At the nose of a caulking gun, this piece holds back a cartridge that is pushed forward with up to 900 N. The cartridge is 49 mm across with a 14.7 mm threaded neck on its axis. Its rear end goes in first, then its front drops from above at a tilt of about 12°, nozzle already fitted. Take the face that the cartridge presses on as datum. A half-round cradle of 0.6 mm sheet, 26.35 mm in outside radius, starts 3.8 mm behind it and is to be joined to this piece; its edges end 2.7 mm below the axis. A 3 mm rivet tail comes up through both, 7.2 mm behind the datum at the very bottom. We need 200,000 a year, for use in rain and dust.

A drawn cap in 1.2 mm S355 sheet gives the front plate and a skirt for the cradle in one piece. The skirt's inside radius of 26.35 mm fits over the cradle and overlaps it by 8 mm for spot welding. The inside draw radius is 2.5 mm, about two thicknesses.

A U-slot, 20 mm wide and open at the top, lets the neck drop in with 2.6 mm to spare on each side. The two prongs beside it end 21 mm above the axis with 4 mm corner radii. The skirt is full depth only up to 1 mm above the axis. Higher up it is rounded off and cut back, so that the tilted cartridge can pass.

The slot weakens the plate, so a bead 2.2 mm high runs round it, from the slot's edge out to 22.5 mm radius. It stands outward, and the cartridge bears outside it, close to the skirt. Slot and 3.3 mm rivet hole are cut after drawing, so that they don't distort.

The part in CadQuery (millimetres):

```python
"""Front cap.

The origin lies on the cartridge's axis in the plate's outer face, 1.2 mm ahead of the face that the cartridge presses on; x points to the rear and z up.
NOSE and PIERCER_X are places along x from the back of the cup that holds the cartridge's rear end.
"""

import cadquery as cq

CRADLE_T, CUP_T, CAP_T = 0.6, 1, 1.2
ROOM, BORE = 225, 51.5  # for a 300 ml cartridge, 49 x 215.5, which tilts in the cup to pass the prongs
CRADLE_R = BORE / 2 + CRADLE_T
CAP_R = CRADLE_R + CAP_T
NOSE = -CUP_T - ROOM - CAP_T
DRAW_R = 2.5
CAP_DEPTH = 13
BEAD_R, BEAD_W, BEAD_H = 15.5, 14, 2.2
SLOT_W = 20  # clears the cartridge's 14.7 mm neck thread
PRONG_TOP, PRONG_R, SKIRT_TOP, SKIRT_STEP, SKIRT_R = 21, 4, 6, 5.5, 5
PLAY = 0.2
PIERCER_RIVET = (4, 3, 8.5, 1.2, 5)
PIERCER_X = -218.8
PIERCER_HOLE = PIERCER_RIVET[1] + 1.5 * PLAY


def bead(middle, width, height):
    """Corners of an embossed rib, as (along, up)."""
    return [(middle + along * width, up * height) for along, up in ((-0.5, 0), (-0.15, 1), (0.15, 1), (0.5, 0))]


def drawn_cap(depth=CAP_DEPTH):
    ring = [(-up, r) for r, up in bead(BEAD_R, -BEAD_W, BEAD_H)]
    return (
        cq.Workplane("XZ")
        .polyline([(depth, 0), (depth, CAP_R), (0, CAP_R), *ring, (0, 0)])
        .close()
        .revolve(360, (0, 0, 0), (1, 0, 0))
        .edges("%CIRCLE and (not >X)")
        .fillet(DRAW_R + CAP_T)
        .faces(">X")
        .shell(-CAP_T)
    )


# the skirt is cut back, so that the cartridge drops in
relief = (
    cq.Workplane("XZ")
    .polyline([
        (SKIRT_STEP, SKIRT_TOP),
        (CAP_DEPTH, SKIRT_TOP),
        (CAP_DEPTH, -BORE),
        (BORE, -BORE),
        (BORE, BORE),
        (0, BORE),
        (DRAW_R + 0.5, PRONG_TOP),
    ])
    .close()
    .extrude(BORE, both=True)
    .edges(cq.selectors.NearestToPointSelector((CAP_DEPTH, 0, SKIRT_TOP)))
    .fillet(SKIRT_R)
    .edges(cq.selectors.NearestToPointSelector((SKIRT_STEP, 0, SKIRT_TOP)))
    .fillet(SKIRT_R / 2)
)

slot = (
    cq.Workplane("YZ")
    .moveTo(-SLOT_W / 2, 0)
    .threePointArc((0, -SLOT_W / 2), (SLOT_W / 2, 0))
    .lineTo(SLOT_W / 2, PRONG_TOP)
    .lineTo(BORE / 2, PRONG_TOP)
    .lineTo(BORE / 2, PRONG_TOP + BORE)
    .lineTo(-BORE / 2, PRONG_TOP + BORE)
    .lineTo(-BORE / 2, PRONG_TOP)
    .lineTo(-SLOT_W / 2, PRONG_TOP)
    .close()
    .extrude(CAP_DEPTH, both=True)
    .edges("|X")
    .edges(cq.selectors.BoxSelector((-1, -SLOT_W, PRONG_TOP - 1), (1, SLOT_W, PRONG_TOP + 1)))
    .fillet(PRONG_R)
)

piercer_hole = (
    cq.Workplane("XY", origin=(PIERCER_X - NOSE, 0, -CAP_R))
    .circle(PIERCER_HOLE / 2)
    .extrude(CAP_R, both=True)
)

result = drawn_cap().cut(relief).cut(slot).cut(piercer_hole)
```
